Design the lower half of the gearbox that turns a robot vacuum's side brush. Heights are from the top of the chassis floor, distances from the brush's axis.
- The floor is 2.4 mm thick and has a 13.2 mm hole on the axis. The output shaft passes down through it in a bush 8 x 10 x 4 mm.
- In line with it are an idler on a 2 mm steel pin at 15.5 mm and the motor's shaft at 31.25 mm.
- Gears up to 27.7 mm across fill the height from 2 to 9.1 mm. A flat lid, which carries the motor, closes the box at 9.5 mm.
- Two chassis bosses, 5.5 mm thick, end at 7.9 mm. They stand at (7, -19.5) and (18, 18.5) mm, the first figure towards the motor. Each takes a 2.6 mm thread-forming screw.
- The brush may jam at 0.12 N m. Hair and dust come from below.
- 60,000 a year.

The gears ask for a tray with the shafts held in line, open at the top for assembly. In ABS it moulds in a plain two-part tool: 32 mm wide, 63 mm long, with 1.5 mm walls and floor and 0.6 degree of draft.

A 13 mm spigot under the tray drops into the floor's hole and centres the gearbox on the brush. It also holds the bush, pressed into a 9.92 mm seat above a thin lip, so the shaft is supported right where it leaves the box.

The idler's pin is pressed into the floor, 0.03 mm under size. In a jam the output gear pushes it with 0.12 N m / 13 mm = 9 N, and the lid holds its upper end, so it isn't left as a cantilever.

Two ears at the rim, 1.6 mm thick, rest on the bosses. The tray's side is relieved by 0.3 mm where it passes the one at (18, 18.5), and clears the other by 0.9 mm as it is. One pair of screws goes through lid and ears together.

CAD program (build123d, mm):

```python
"""Brush case. The brush's axis is x = y = 0, the motor lies towards +x, and the top of the chassis floor is at z = 23.7."""

import math
from build123d import *

DRAFT = 0.6
WALL = 2.4
THIN_WALL = 1.6
THIN_CORNER = 0.8
BOSS_D = 5.3
CLEAR_D = 2.9
RIM_Z = 21.3
WHEEL_STAGES = [(0.5, 12, 56), (0.6, 12, 46), (0.8, 12, 36)]
BRUSH_STAGES = [(0.5, 9, 54), (0.5, 10, 52)]
TRAY_Z, TRAY_TOP, TRAY_R = RIM_Z + WALL, 33.2, 16
TRAY_EARS = [(7, -19.5), (18, 18.5)]
ROLLER_STAGES = [(0.8, 12, 38), (0.8, 15, 30)]
PIN_D = 2
PIN_PRESS = 0.03
LEAD_IN = 0.3
LEAN = math.tan(math.radians(DRAFT))


def centres(stages):
    """How far each shaft of a straight gear train lies from the motor's."""
    steps = [m * (small + large) / 2 for m, small, large in stages]
    return [sum(steps[:k]) for k in range(len(steps) + 1)]


WHEEL_SHAFTS, BRUSH_SHAFTS, ROLLER_SHAFTS = map(centres, (WHEEL_STAGES, BRUSH_STAGES, ROLLER_STAGES))


def disc(d, x=0, y=0):
    return Face(Wire.make_circle(d / 2, Plane((x, y, 0))))


def poly(points, r=0):
    area = sum(a[0] * b[1] - b[0] * a[1] for a, b in zip(points, [*points[1:], points[0]]))
    face = Face(Wire.make_polygon(points if area > 0 else points[::-1]))
    return face.fillet_2d(r, face.vertices()) if r else face


def slot(a, b, w):
    with BuildSketch() as sketch:
        SlotCenterPoint(((a[0] + b[0]) / 2, (a[1] + b[1]) / 2), b, w)
    return sketch.face()


def grown(outline, by):
    return Face(outline.face().outer_wire().offset_2d(by, kind=Kind.INTERSECTION))


def straight(outline, z0, z1):
    return Solid.extrude(Pos(0, 0, z0) * outline.face(), (0, 0, z1 - z0))


def drafted(outline, z0, z1, angle=DRAFT):
    """An extrusion that has the outline at z0 and narrows toward z1."""
    solid = straight(outline, z0, z1)
    walls = [f for f in solid.faces() if abs(f.normal_at().Z) < 0.5]
    return solid.draft(walls, Plane((0, 0, z0), z_dir=(0, 0, z1 - z0)), angle)


def edges_at(shape, *heights):
    """The edges that lie level at one of the heights."""
    return [e for z in heights for e in shape.edges() if all(abs((e @ u).Z - z) < 0.01 for u in (0, 0.5, 1))]


def capped(outline, z0, z1, r, angle=DRAFT):
    """A drafted extrusion whose far end has rounded edges."""
    solid = drafted(outline, z0, z1, angle)
    return solid.fillet(r, edges_at(solid, z1))


def rod(d, z0, z1, x=0, y=0):
    return straight(disc(d, x, y), z0, z1)


def post(d, tip, root, x=0, y=0):
    """A round boss or hole with draft, d across at its tip."""
    return Solid.make_cone(d / 2 + abs(root - tip) * LEAN, d / 2, abs(root - tip), Plane((x, y, root), z_dir=(0, 0, tip - root)))


def turned(points, x=0, y=0, arc=360, start=0):
    """A revolve of (r, z) points, or of such a face, about an upright axis."""
    profile = Plane.XZ * (points if isinstance(points, Face) else poly(points))
    return Solid.revolve(profile, arc, Axis.Z).rotate(Axis.Z, start).translate((x, y, 0))


def bore(d, mouth, floor, x=0, y=0):
    """A plain bore with its lead-in."""
    way = math.copysign(LEAD_IN, floor - mouth)
    return turned([(0, mouth), (d / 2 + LEAD_IN, mouth), (d / 2, mouth + way), (d / 2, floor), (0, floor)], x, y)


def cut(solids):
    add(solids, mode=Mode.SUBTRACT)


BRUSH_MOTOR_X = BRUSH_SHAFTS[-1]
BRUSH_PIN_X = BRUSH_MOTOR_X - BRUSH_SHAFTS[1]
TRAY_FLOOR = TRAY_Z + 1.5


def tray_outline():
    return slot((0, 0), (BRUSH_MOTOR_X, 0), 2 * TRAY_R)


def tray_ears():
    return [slot((x, math.copysign(TRAY_R + 0.5, y)), (x, y), 6.2) for x, y in TRAY_EARS]


with BuildPart() as tray:
    add([drafted(tray_outline(), TRAY_TOP, TRAY_Z), *(straight(ear, TRAY_TOP - THIN_WALL, TRAY_TOP) for ear in tray_ears())])
    cut(capped(grown(tray_outline(), -1.5), TRAY_TOP, TRAY_FLOOR, THIN_CORNER))
    cut([post(BOSS_D + 0.3, TRAY_TOP - THIN_WALL, TRAY_Z - 1, x, y) for x, y in TRAY_EARS])
    add([rod(13, RIM_Z - 0.4, TRAY_Z), rod(4.4, TRAY_FLOOR, TRAY_FLOOR + 0.4, BRUSH_PIN_X)])
    cut([bore(9.92, TRAY_FLOOR, TRAY_FLOOR - 3.5), rod(8.4, RIM_Z - 1, TRAY_TOP), bore(PIN_D - PIN_PRESS, TRAY_FLOOR + 0.4, TRAY_Z, BRUSH_PIN_X), *(rod(CLEAR_D, TRAY_TOP - THIN_WALL, TRAY_TOP, x, y) for x, y in TRAY_EARS)])

result = tray.part
```
